Positions are (x, y) in mm from the column's centre.
- Job: hangs on two lift ropes and carries a camera base below the last stage of a telescopic column.
- Last stage, above: M5 threads at (±20.4, ±14), screws from below.
- Ropes: 5 mm plain studs at (±18, 0) that must slide freely; their 6.5 mm shoulders stay above. Each pulls up on a 16 mm load washer underneath. If the lift jams, each may carry 390 N.
- Cable gland M12 at (0, −25).
- Base, below: rim 160 × 186 with 14 mm corners, soft seal between; about 55 N on four M4 standoffs with 4 mm studs at (46, 72), (46, −58), (−46, 58), (−46, −72).
- Circuit board: M3 standoffs at (±36, 15) and (±36, 73), 4 mm studs.
- Raised, it covers the 136 × 164 column's mouth, and the other stages rest on it.
- 120 a year, painted, indoors.

Everything here meets a flat face, so a flat plate does the job. It follows the base's rim, 160 × 186 mm with 14 mm corners, and so overlaps the column's mouth by at least 11 mm all round.

Thread length sets the thickness: 4.76 mm takes the full 4 mm of the standoffs' studs without nuts or inserts. Strength is not the limit. If a rope pulls with 390 N, the plate bends between two stage screws 28 mm apart: 390 × 28 / 4 = 2,730 N mm. On a strip as wide as the load washer, less the hole, that is about 69 MPa, low for 6061-T6.

The rope studs and stage screws pass through 5.5 mm holes, so the studs slide but their 6.5 mm shoulders cannot follow. Standoffs and gland get threads. The blank is cut flat, then drilled and tapped, and powder coated white.

The part in FreeCAD (millimetres):

```python
"""Base lid."""

import FreeCAD as App
import Part
from FreeCAD import Vector

ROPE_X = 18
COIL_Y = -25
SLEEVE_PORT = (20.4, 14)
BASE = (160, 186)
BASE_R = 14
BASE_LID_T = 4.76
PILLARS = [(s * 46, s * y) for s in (-1, 1) for y in (-58, 72)]  # a straight driver gets past the cameras below to the base's screws
HEAD_BOARD_Y = 44
HEAD_HOLES = [(x, y) for x in (-36, 36) for y in (-29, 29)]
CLEARANCE = {3: 3.4, 4: 4.5, 5: 5.5, 6: 6.6, 8: 8.4}


def drill(shape, places, d, depth):
    return shape.cut([Part.makeCylinder(d / 2, depth, Vector(x, y, BASE_LID_T - depth)) for x, y in places])


def rounded(size, radius, height):
    box = Part.makeBox(size[0], size[1], height, Vector(-size[0] / 2, -size[1] / 2, 0))
    return box.makeFillet(radius, [e for e in box.Edges if e.BoundBox.ZLength > height / 2])


ROPE_SPOTS = [(-ROPE_X, 0), (ROPE_X, 0)]
CORNERS = ((1, 1), (1, -1), (-1, 1), (-1, -1))
SLEEVE_PORTS = [(sx * SLEEVE_PORT[0], sy * SLEEVE_PORT[1]) for sx, sy in CORNERS]

lid = rounded(BASE, BASE_R, BASE_LID_T)
lid = drill(lid, [*SLEEVE_PORTS, *ROPE_SPOTS], CLEARANCE[5], BASE_LID_T)
lid = drill(lid, [(0, COIL_Y)], 12, BASE_LID_T)
lid = drill(lid, PILLARS, 4, BASE_LID_T)
lid = drill(lid, [(x, HEAD_BOARD_Y + y) for x, y in HEAD_HOLES], 3, BASE_LID_T)

result = lid
Part.show(result)
```
